A robot's base joint turns around a fixed tube that carries the motor cables up its middle and keeps the joint's grease away from them. Heights count up from the underside of the base's deck.

- The tube enters from below through a 30 mm bore in the deck, and is held by three M4 screws on a 45 mm circle. A 30 × 2 mm O-ring lies in a recess in the deck's underside.
- Screw heads leave 67 mm clear across below the deck.
- A gear with a 33 mm bore spins round the tube.
- A rotary seal for a 30 mm shaft rubs on it at 100 to 103 mm, at up to 40 rpm. The tube enters this seal against its lip.
- A plastic liner, 25 mm outside, is pressed in from the top. Its 29 mm collar rests on the tube's end at 105 mm. The liner is in place before the tube goes into the seal, so the collar enters first; it has its own 25° cone, down to 27.3 mm.
- Grease outside, cables inside.
- 800 a year.

The seal's lip rubs on this part for its whole life, so I make it of C45 steel, and have the lip's track hardened and ground. The plain steel has some 200 HB, where a seal's track needs at least 45 HRC, about 425 HB, and the spiral left by turning can carry grease past the lip. So the outside from 98 mm up to the cone is turned 0.3 mm over size, induction-hardened to at least 45 HRC, and ground last, without feed, to Ra 0.2 to 0.8 µm. The finished track is hard 1 mm deep. Tube and flange are turned in one piece: a separate flange would add a joint for grease to leak through. The bar is turned and hardened while solid, so that the heat can't warp a thin wall, then drilled through and bored to 25 H8, as a drill alone can cut 0.1 mm over size and lose the liner's 0.08 mm press. The flange's three 4.5 mm holes are drilled on the mill.

The outside is 29.96 mm, which slides into the deck's bore and leaves 1.5 mm to the spinning gear. With the 25 mm bore for the liner, the wall is 2.5 mm. The flange is 56 mm across and 4 mm thick; it covers the O-ring and stays inside the ring of screw heads.

Because the tube meets the seal against its lip, the top ends in a 25° cone down to 28.5 mm. The cone starts at 103.4 mm, above the lip's track. Both ends of the bore are chamfered.

The model, in build123d:

```python
"""Cable tube."""

import math
from collections import namedtuple
from types import SimpleNamespace as Sizes
from build123d import *

PITCH = {3: 0.5, 4: 0.7, 5: 0.8, 6: 1, 8: 1.25, 10: 1.5, 12: 1.75}
CLEAR = {3: 3.4, 4: 4.5, 5: 5.5, 6: 6.6, 8: 9, 10: 11, 12: 14}
LEAD = 0.5  # lead-in chamfer of seats and spigots
PLAY = 0.04
TUBE = Sizes(od=30, bore=25, length=105, flange=56, flange_t=4, pcd=45)  # cable tube through J1
LINER = Sizes(bore=22, collar=29, collar_t=2, below=7, tight=0.08)  # keeps the harness off the tube's steel
SEAL_LEAD_ANGLE = 25


def bottom(x=0, y=0, z=0):
    return Plane((x, y, z), (1, 0, 0), (0, 0, -1))


def front(x=0, y=0, z=0):
    return Plane((x, y, z), (1, 0, 0), (0, -1, 0))


def polar(radius, angle, at=(0, 0)):
    return at[0] + radius * math.cos(math.radians(angle)), at[1] + radius * math.sin(math.radians(angle))


def circle_of(pcd, count, start=None, at=(0, 0)):
    """A bolt circle; unless a start is given, it straddles the x axis."""
    return [polar(pcd / 2, (180 / count if start is None else start) + 360 * k / count, at) for k in range(count)]


def corners_of(width, height, at=(0, 0)):
    return [(at[0] + i * width / 2, at[1] + j * height / 2) for i, j in ((1, 1), (-1, 1), (-1, -1), (1, -1))]


def oblong(width, height, radius, at=(0, 0)):
    return [(*corner, radius) for corner in corners_of(width, height, at)]


def outline(points):
    """A face through corners (x, y) or (x, y, radius)."""
    with BuildSketch() as sketch:
        with BuildLine():
            Polyline([p[:2] for p in points], close=True)
        make_face()
        for x, y, radius in (p for p in points if len(p) == 3):
            fillet(sketch.vertices().sort_by_distance((x, y, 0))[0], radius)
    return sketch.face()


def turned(profile, plane=Plane.XY):
    """A profile of (radius, height) corners, revolved about the plane's normal."""
    return plane.location * Solid.revolve(Plane.XZ.location * outline(profile), 360, Axis.Z)


def rod(d, low, high, plane=Plane.XY, at=(0, 0)):
    return plane.location * Pos(*at, low) * Solid.make_cylinder(d / 2, high - low)


def prism(points, low, high, plane=Plane.XY):
    return plane.location * Solid.extrude(Pos(0, 0, low) * outline(points), (0, 0, high - low))


Bore = namedtuple("Bore", "name d floor top at cored fit", defaults=(0, (0, 0), 0, False))
Pocket = namedtuple("Pocket", "name width height corner floor top at cored", defaults=(0, (0, 0), 0))
Slot = namedtuple("Slot", "name width start end floor top", defaults=(0,))  # with round ends about start and end
Backface = namedtuple("Backface", "name d floor top")  # behind a flange, outside d
Drilled = namedtuple("Drilled", "name d points depth top reamed", defaults=(0, False))
Tapped = namedtuple("Tapped", "name d points depth top pitch", defaults=(0, None))
Bevel = namedtuple("Bevel", "name x length width angle")  # on the top edge of a wall that looks toward -x


def drill_depth(hole):
    """How deep the drill's full diameter goes."""
    if isinstance(hole, Tapped):
        return hole.depth + 2 * (hole.pitch or PITCH[hole.d])
    return hole.depth + hole.reamed


def cuts(sides):
    """What the cutters take away, feature by feature."""
    for plane, features in sides.values():
        for f in features:
            if isinstance(f, Pocket):
                yield prism(oblong(f.width, f.height, f.corner, f.at), f.floor, f.top, plane)
                continue
            if isinstance(f, Slot):
                run = Vector(f.end) - Vector(f.start)
                along = Plane(plane.location * Plane(f.start, run, (0, 0, 1)).location)
                yield prism(corners_of(run.length, f.width, (run.length / 2, 0)), f.floor, f.top, along) + [rod(f.width, f.floor, f.top, plane, at) for at in (f.start, f.end)]
                continue
            if isinstance(f, Bevel):
                yield plane.location * prism([(f.x, 0), (f.x, -f.width / math.tan(math.radians(f.angle))), (f.x + f.width, 0)], -f.length / 2, f.length / 2, front())
                continue
            r = f.d / 2
            if isinstance(f, Backface):
                profile, points = [(r, f.floor), (r + 12, f.floor), (r + 12, f.top), (r, f.top)], [(0, 0)]
            elif isinstance(f, Bore):
                mouth = [(r, f.top - LEAD), (r + LEAD, f.top)] if f.fit else [(r, f.top)]
                profile, points = [(0, f.floor), (r, f.floor), *mouth, (0, f.top)], [f.at]
            else:
                core = r - (f.pitch or PITCH[f.d]) / 2 if isinstance(f, Tapped) else r - 0.1 * f.reamed
                end, step = f.top - drill_depth(f), [(core, f.top - f.depth), (r, f.top - f.depth)] if core < r else []
                profile, points = [(0, end - core * math.tan(math.radians(20))), (core, end), *step, (r, f.top), (0, f.top)], f.points
            tool = turned(profile)
            yield from (plane.location * Pos(*point) * tool for point in points)


def machine(sides):
    """Cuts the sides' features out of the part that is being built."""
    add(list(cuts(sides)), mode=Mode.SUBTRACT, clean=False)


def seal_lead(d, tip, end):
    """The corners of a cone that leads a seal's lip from the diameter `tip` at the end up to d."""
    return [(d / 2, end - (d - tip) / 2 / math.tan(math.radians(SEAL_LEAD_ANGLE))), (tip / 2, end)]


def turned_piece(profile, sides=None):
    with BuildPart() as piece:
        with BuildSketch(Plane.XZ):
            add(outline(profile))
        revolve(axis=Axis.Z)
        if sides:
            machine(sides)
    return piece.part


# The seal's track, from 98 mm up to the cone, is induction-hardened to at least 45 HRC, 1 mm deep, and ground without feed to Ra 0.2 to 0.8
CABLE_TUBE = (
    [(TUBE.flange / 2, -TUBE.flange_t), (TUBE.flange / 2, 0), ((TUBE.od - PLAY) / 2, 0), *seal_lead(TUBE.od - PLAY, LINER.collar - LEAD, TUBE.length),
     (TUBE.bore / 2 + 1, TUBE.length), (TUBE.bore / 2, TUBE.length - 1), (TUBE.bore / 2, 1.5 - TUBE.flange_t), (TUBE.bore / 2 + 1.5, -TUBE.flange_t)],
    {"flange": (bottom(z=-TUBE.flange_t), [Drilled("screw holes", CLEAR[4], circle_of(TUBE.pcd, 3, 90), TUBE.flange_t + 1)])})

result = turned_piece(*CABLE_TUBE)
```
